Steel strip is slid along a table made of 2.5 mm sheets on two long beams. The beams are tubes 70 mm high, with 548 mm between their inner faces, and the sheets lie flat on top of them. Something has to hold the beams apart and parallel, and carry the sheets in between.

At two of the four places, two sheets meet over the middle of your part with a 1 mm gap. Neither edge may dip when a strip passes, or the next strip will catch on it.

Allow for a 47 kg strip or a loader leaning with 500 N at mid-span. The beams are steel. 240 a year.

Two sheet edges need a flat, level support, so the part must be flush with the beams' tops and wide enough for both. A 70 × 40 × 2.5 mm tube in S235, standing upright, does this. Its flat top is 30 mm wide and gives each sheet about 14 mm.

The full 70 mm height also lets it be welded to the beams over their whole side, which keeps them from leaning. Strength is no issue: 500 N at mid-span makes 68.5 N m, or about 7 MPa.

It is sawn square to 548 mm, the gap between the beams, and needs no other shaping. Once both ends are welded the tube is sealed, so a 5 mm hole in the underside lets the hot air out. Chips and oil cannot fall into it there.

The part in OpenSCAD (millimetres):

```openscad
// Table tie.

$fn = 96;
eps = 0.01;

// A cold-formed hollow section to EN 10219; its corners have a radius of twice the wall.
TABLE_TUBE_W = 40;
TABLE_TUBE_H = 70;
TABLE_TUBE_WALL = 2.5;

TABLE_BEAM_Y = 294;  // on both sides of the middle
TIE_L = 2 * TABLE_BEAM_Y - TABLE_TUBE_W;

module rectangle_rounded(w, h, r) {
    offset(r = r)
        square([w - 2 * r, h - 2 * r], center = true);
}

module tube_section(w, h, wall) {
    difference() {
        rectangle_rounded(w, h, 2 * wall);
        rectangle_rounded(w - 2 * wall, h - 2 * wall, wall);
    }
}

difference() {
    rotate([90, 0, 0])
        linear_extrude(height = TIE_L, center = true)
            tube_section(TABLE_TUBE_W, TABLE_TUBE_H, TABLE_TUBE_WALL);

    // vent for welding
    translate([0, 0, -TABLE_TUBE_H / 2 - eps])
        cylinder(d = 5, h = TABLE_TUBE_WALL + 2 * eps);
}
```
